- Holds one end of a levelling rod on a robot arm. Each robot has two, so 600 a year.
- Datum: the face of an aluminium boss, with an 18 mm H7 bore right through its 38 mm length.
- Rod end: a steel ball with a 14 mm bore, 19 mm wide, its middle 14 mm out from the datum. The housing round it is 34 mm across and 13.5 wide, and must be free to tilt a little.
- Load: 4.1 kN across the pin, at the ball's middle, pulling or pushing, with many reversals.
- Neither pin nor ball may work loose or turn in its seat.
- The pin can be reached from both ends.

Reversing load loosens whatever isn't clamped, so each seat gets its own screw. A collar of 26 × 4.5 sits between boss and ball. One M10 in the rear end draws it against the boss, through a steel cap of 28 × 3, as the screw's 16 mm head would slip into the 18 mm bore. Another in the front end, on a washer, draws the ball against it.

For that the pin is shorter than its seats: 1 mm short of the boss's back, 0.5 mm short of the ball's outer face. The collar also holds the housing 7.25 mm off the boss, so it can tilt.

The collar is this wide because the boss is aluminium. The 0.6 chamfer at the bore's mouth would leave a collar of 22 only 91 mm² to bear on, and a fully tightened M10 pulls some 27 kN: 297 MPa, where the cast boss yields at about 200. The collar would sink in and the clamp go slack. At 26 across it bears on 241 mm², which brings this down to 112 MPa. It still fits on the boss's face, 28 across at the least, and the housing can tilt 11 degrees before it meets the collar's rim.

The cap is too thin. The screw's head presses on it some 2.5 mm inside the ring where the boss holds it. Its own ring, 8.5 wide and 3 thick, has only 19 mm³ against bending, even when it yields right through: 27,000 × 2.5 / (2π × 19) = 565 MPa, where C45 yields at about 370. It would dish into the bore and the clamp go slack. The cap must be 5 thick, which gives it 53 mm³ and brings this down to 202 MPa.

The load bends the pin hardest beside the collar, where the 14 mm journal still has the 8.5 mm tapping hole inside. There 4,100 × 9.5 / 232 = 168 MPa. The front screw's steady pull comes on top, and the sum is highest at the thread's inner end, 3 mm further out: 27,000 / 75 + 4,100 × 6.5 / 199 = 494 MPa. Mild steel would yield, so I take heat-treated 42CrMo4, which yields at about 750.

Sharp inner corners on both sides of the collar would about triple the reversing stress there, and no wheel can grind into such a corner. So each has a radius of 0.3. The chamfer at the boss's bore clears one. For the other I ask the designer who picks the rod end for a chamfer of 0.4 at the ball's bore, or the ball would ride on the radius.

Beside the ball, this radius still raises the stress some 2.3 times. But the ball is clamped to the collar, and the ring where they touch, 14.8 to 16.9 across, is as stiff as the hollow journal and takes half the bending. That leaves 2.3 × 168 / 2 = 193 MPa, where this steel endures some 300 under the screw's steady pull.

It is turned from bar, and both seats are ground to 0.036 under nominal. Zinc plating, 0.008 thick, keeps rust away and brings them to 0.02 under, a slip fit that assembles by hand.

The part in build123d (millimetres):

```python
"""Front rod pin."""

import math
from collections import namedtuple
from functools import cache
from build123d import *

LEAD_IN = 0.6  # chamfer at the mouth of each seat
PLAY = 0.04
DRILL_POINT, JIG_DRILL_POINT = 140, 118
PITCH = {3: 0.5, 4: 0.7, 5: 0.8, 6: 1, 8: 1.25, 10: 1.5, 12: 1.75, 14: 2}
TAP_DRILL = {3: 2.5, 4: 3.3, 5: 4.2, 6: 5, 8: 6.8, 10: 8.5, 12: 10.2, 14: 12}
UP = (0, 0, 1)
DOWN = (0, 0, -1)
LEFT = (0, 1, 0)
FRONT = (1, 0, 0)
FRONT_BOSS_L = 38
PIN_D = 18
PIN_COLLAR = (26, 4.5)  # wide enough not to sink into the cast boss
EYE_BORE = 14
EYE_BALL_W = 19


def facing(point, out):
    """A place whose z looks along out."""
    ahead = Vector(LEFT if abs(out[0]) > 0.95 else FRONT)
    return Location(Plane(point, ahead - Vector(out) * ahead.dot(Vector(out)), out))


def nearest(shapes, *points):
    return [shapes.sort_by_distance(p)[0] for p in points]


def half_section(*points):
    """(radius, z) corners of a round piece."""
    with BuildSketch(Plane.XZ) as section:
        Polygon(*points, align=None)
    return section.sketch


Holes = namedtuple("Holes", "kind d depth out at")


def drilled_depth(holes):
    return holes.depth + (3 * PITCH[holes.d] if holes.kind == "tap" else 1.5)


def cut(*groups):
    """Takes groups of holes out of the part that is being built."""
    for holes in groups:
        r, deep = holes.d / 2, -holes.depth
        wall = [(r, 0), (r, deep), (0, deep)]
        if holes.kind in ("tap", "ream"):
            core, floor = (TAP_DRILL[holes.d] if holes.kind == "tap" else holes.d - 0.2) / 2, -drilled_depth(holes)
            wall = [(r, 0), (r, deep), (core, deep), (core, floor), (0, floor - core / math.tan(math.radians(DRILL_POINT / 2)))]
        if holes.kind == "blind":
            wall[-1] = (0, deep - r / math.tan(math.radians(JIG_DRILL_POINT / 2)))
        above = LEAD_IN * (holes.kind == "plug")  # a port's countersink runs out through the cast skin
        if holes.kind in ("seat", "ream", "plug"):
            wall = [(r + LEAD_IN + above, above), (r, -LEAD_IN), *wall[1:]]
        with BuildPart(mode=Mode.PRIVATE) as tool:
            revolve(half_section((0, above), *wall), Axis.Z)
        with Locations(*[facing(p, holes.out) for p in holes.at]):
            add(tool.part, mode=Mode.SUBTRACT)


BREAK = 0.5
CORNER_R = 0.3  # in the collar's inner corners; the ball's bore needs a chamfer of 0.4 to clear it


def chamfered(points, *at, size=BREAK, inner=()):
    """A half section with the listed corners broken, and the inner ones rounded."""
    with BuildSketch(Plane.XZ) as section:
        Polygon(*points, align=None)
        chamfer(nearest(section.vertices(), *[points[k] for k in at]), size)
        if inner:
            fillet(nearest(section.vertices(), *[points[k] for k in inner]), CORNER_R)
    return section.sketch


PIN_END = PIN_COLLAR[1] + EYE_BALL_W - 0.5


def pin_taps(boss_l):
    return [Holes("tap", 10, 15.5, UP, [(0, 0, PIN_END)]), Holes("tap", 10, 16.5, DOWN, [(0, 0, 1 - boss_l)])]


def rod_pin(boss_l):
    """z = 0 on the boss's face. A screw at each end draws the collar to the boss and the ball to the collar."""
    seat, collar, journal = (PIN_D - PLAY / 2) / 2, PIN_COLLAR[0] / 2, (EYE_BORE - PLAY / 2) / 2
    with BuildPart() as pin:
        profile = [(0, 1 - boss_l), (seat, 1 - boss_l), (seat, 0), (collar, 0), (collar, PIN_COLLAR[1]), (journal, PIN_COLLAR[1]), (journal, PIN_END), (0, PIN_END)]
        revolve(chamfered(profile, 1, 4, 6, inner=(2, 5)), Axis.Z)
        cut(*pin_taps(boss_l))
    return pin.part


@cache
def make_front_rod_pin():
    return rod_pin(FRONT_BOSS_L)


result = make_front_rod_pin()
```
